This sheet is repeated through a 21 mm stack to form the stator of a small brushless motor. The stack also forms the motor's outer wall. We need 420,000 sheets a year.

Measured from the shaft axis:
- The rotor has eight poles, is 31.3 mm across and turns at 3,000 rpm; leave at least 0.3 mm round it.
- Twelve coils, each on its own tooth, have 100 turns of 0.355 mm wire. The winding needle needs a lane 1.2 mm wide. Paper 0.2 mm thick lines the slots.
- End insulators have four pegs, 2.4 mm wide, between radii of 24.9 and 25.8 mm at 15, 105, 195 and 285 degrees.
- M3 screws pass at radius 29 mm, at 30, 150, 210 and 330 degrees; 3 mm dowels at the same radius, at 60 and 240.
- The housings are 57 mm square. Mounting screws on a 47.14 mm square, with 8.5 mm heads, must pass outside the sheet.

Eight poles at 3,000 rpm reverse the flux at 200 Hz, which 0.5 mm electrical steel handles. At this number a progressive die pierces and blanks each sheet, and 42 make the stack.

The 32 mm bore leaves 0.35 mm round the rotor. Teeth are 4.2 mm wide. Neighbouring teeth's fluxes are 120 electrical degrees apart, so the yoke between them carries up to 0.58 of a tooth's flux and needs some 2.4 mm; it has 2.9 mm at its narrowest, between a slot's corner and the slotted dowel hole. The slot mouths are 2.2 mm, which gives the needle's lane 0.5 mm on each side.

One dowel hole is round, 3.03 mm. The other is a radial slot 3.6 mm long, so the pair fixes the angle without fighting over spacing. The pegs' notches have 0.1 mm of play. The corners are notched with a 6 mm radius, and the mounting screws' heads clear them by 0.4 mm.

The model, in build123d:

```python
"""Stator lamination."""

import math
from build123d import *

FRAME = 57
LOBE, LOBE_R, NOTCH_R = 18.5, 2.5, 6  # the corners are notched for the mounting screws
TIE_R = 29
TIE_ANGLES = (30, 150, 210, 330)
DOWEL_D = 3
DOWEL_ANGLES = (60, 240)
DOWEL_PLAY = 0.03
DOWEL_SLOT = 3.6  # the stack's second dowel hole is a radial slot
M3_CLEAR = 3.4
SHEET = 0.5
TEETH, BORE_D, TOOTH_W, SHOE, SLOT_R, SLOT_MOUTH = 12, 32, 4.2, 17, 24.9, 2.2
KEY_PEG_W = 2.4
KEY_PEG_T = 0.9
KEY_PEG_PLAY = 0.1
KEY_PEG_ANGLES = (15, 105, 195, 285)


def polar(r, angle):
    return r * math.cos(math.radians(angle)), r * math.sin(math.radians(angle))


def circle_of(r, angles, z=0, flip=False):
    return [Location((*polar(r, a), z), (180 * flip, 0, 0)) for a in angles]


def frame_outline(grow=0.0):
    with BuildSketch() as outline:
        Rectangle(FRAME + 2 * grow, 2 * (LOBE + grow))
        Rectangle(2 * (LOBE + grow), FRAME + 2 * grow)
        corners = outline.vertices().group_by(lambda v: round(math.hypot(v.X, v.Y)))
        fillet(corners[0], NOTCH_R - grow)
        fillet([v for v in outline.vertices() if math.hypot(v.X, v.Y) > math.hypot(LOBE, FRAME / 2) - 0.1], LOBE_R + grow)
    return outline.sketch


def slots(inset=0.0):
    """The twelve winding slots, less a lining."""
    with BuildSketch() as sketch:
        Circle(SLOT_R - inset)
        RegularPolygon(SHOE + inset, TEETH, major_radius=False, rotation=180 / TEETH, mode=Mode.SUBTRACT)
        with PolarLocations(SLOT_R, TEETH):
            Rectangle(SLOT_R, TOOTH_W + 2 * inset, mode=Mode.SUBTRACT)
    return sketch.sketch


def open_slots(inset=0.0):
    """The slots with their mouths."""
    with BuildSketch() as sketch:
        add(slots(inset))
        with PolarLocations(SHOE, TEETH, 180 / TEETH):
            Rectangle(6, SLOT_MOUTH + 0.2 * bool(inset))
    return sketch.sketch


def key_pegs(play=0.0):
    """The section of an insulator's four pegs or, with their play, of their notches."""
    with BuildSketch() as sketch:
        with Locations(*[Rot(0, 0, angle) * Pos(SLOT_R, 0) for angle in KEY_PEG_ANGLES]):
            Rectangle(2 * (KEY_PEG_T + play), KEY_PEG_W + play)
        if not play:
            Circle(SLOT_R, mode=Mode.SUBTRACT)
    return sketch.sketch


with BuildPart() as sheet:
    with BuildSketch():
        add(frame_outline())
        Circle(BORE_D / 2, mode=Mode.SUBTRACT)
        add(open_slots(), mode=Mode.SUBTRACT)
        add(key_pegs(KEY_PEG_PLAY), mode=Mode.SUBTRACT)
        with Locations(*circle_of(TIE_R, TIE_ANGLES)):
            Circle(M3_CLEAR / 2, mode=Mode.SUBTRACT)
        with PolarLocations(TIE_R, 1, DOWEL_ANGLES[0]):
            Circle((DOWEL_D + DOWEL_PLAY) / 2, mode=Mode.SUBTRACT)
        with PolarLocations(TIE_R, 1, DOWEL_ANGLES[1]):
            SlotOverall(DOWEL_SLOT, DOWEL_D + DOWEL_PLAY, mode=Mode.SUBTRACT)
    extrude(amount=SHEET)

result = sheet.part
```
